- Houses the status light of an underwater pool robot, behind a dark translucent strip at the nose.
- Circuit board: 13.6 x 95.6 x 1.6 mm, corners of 5 mm radius, with lamps that shine sideways toward the nose. A 4 mm cable leaves its back.
- The board is cast in clear resin inside this piece. The resin has to cover both faces without trapped air.
- Hangs under the shell from two flat-ended bosses, 6 mm across with 2.4 mm pilot holes, 112 mm apart on the board's long middle line.
- Permanently wet, to 2.5 m deep; chlorinated.
- 20,000 a year.

Light has to leave through the side wall, so the pod itself must be clear: polycarbonate, moulded, with 2 mm walls. It is a plain cup, 18 x 100 x 12 mm, open at the back so that it doubles as the casting mould for the resin.

Two small ledges at the ends stop the board 4 mm below the outer roof. That leaves 2 mm of resin over its front face and nearly 6 mm over its back. The cup's inside corners are 1.5 mm in radius against the board's 5 mm, and the gaps at the corners let resin run past and air come out.

A 2.5 mm plate across the roof carries an ear at each end with a 3.3 mm hole for a 2.9 mm screw. The ears lie outside the cup, so no screw passes through the resin.

The model, in build123d:

```python
"""Light pod."""

from math import radians, tan
from build123d import *

WALL = 2.5  # covers and small mouldings
DRAFT = 1
SIDES = (-1, 1)  # left, right
CLEAR = {2.9: 3.3, 3.9: 4.4, 3: 3.2, 4: 4.3}
POD_DEEP = 12
POD_BOARD_AT = 4
POD_WALL = 2
LIGHT_POD = (-4, 203, 18, 100)
POD_EAR = 6


def post(x, y, z0, z1, d, draft=DRAFT, mouth=0.0, tip=0.0):
    """A round boss or core, d across at z0, that narrows toward z1. Lead-ins: a bore's mouth at z0, a pin's tip at z1."""
    seat, long = Plane((x, y, z0), x_dir=(1, 0, 0), z_dir=(0, 0, 1 if z1 > z0 else -1)), abs(z1 - z0)
    r = lambda along: d / 2 - along * tan(radians(draft))
    if mouth or tip:
        flank = dict.fromkeys([(r(0) + mouth, 0), (r(mouth), mouth), (r(long - tip), long - tip), (r(long) - tip, long)])
        return seat.location * turned([(0, 0), *flank, (0, long)])
    return Solid.make_cone(r(0), r(long), long, seat) if draft else Solid.make_cylinder(r(0), long, seat)


def block(x, y, z0, z1, long, wide, radius=0.0, draft=DRAFT):
    """A pad, rib or core, long x wide at z0, that narrows toward z1."""
    with BuildPart() as part:
        with BuildSketch(Plane((x, y, z0), x_dir=(1, 0, 0), z_dir=(0, 0, 1 if z1 > z0 else -1))):
            RectangleRounded(long, wide, radius) if radius else Rectangle(long, wide)
        extrude(amount=abs(z1 - z0), taper=draft)
    return part.part.solid()


def turned(points):
    """An outline in radius and z, turned about z."""
    return Solid.revolve(Face(Wire.make_polygon([(r, 0, z) for r, z in points])), 360, Axis.Z)


def pod_ears(pod):
    return [(pod[0], s * (pod[3] / 2 + POD_EAR)) for s in SIDES]


def pod_room(pod, z0, z1):
    """The pod's inside between two depths under its top."""
    lean = 2 * (z0 - POD_WALL) * tan(radians(0.5))
    return block(0, 0, -z0, -z1, pod[2] - 2 * POD_WALL + lean, pod[3] - 2 * POD_WALL + lean, 1.5, -0.5)


def pod_ledges(pod):
    return [block(0, s * (pod[3] / 2 - POD_WALL), -1, -POD_BOARD_AT, pod[2] - 12, 2.6, draft=1) for s in SIDES]


def pod_cup(pod):
    _, _, long, wide = pod
    with BuildPart() as cup:
        add(block(0, 0, 0, -POD_DEEP, long, wide, 3.5, 0.5))
        add(block(0, 0, 0, -WALL, 9, wide + 2 * POD_EAR + 9, 4, 0))
        add(pod_room(pod, POD_WALL, POD_DEEP), mode=Mode.SUBTRACT)
        add(pod_ledges(pod))  # the board lies on these
        add([post(0, y, 0, -WALL, CLEAR[2.9], 0) for _, y in pod_ears(pod)], mode=Mode.SUBTRACT)
    return cup.part


with BuildPart() as pod:
    add(pod_cup(LIGHT_POD))

result = pod.part
```
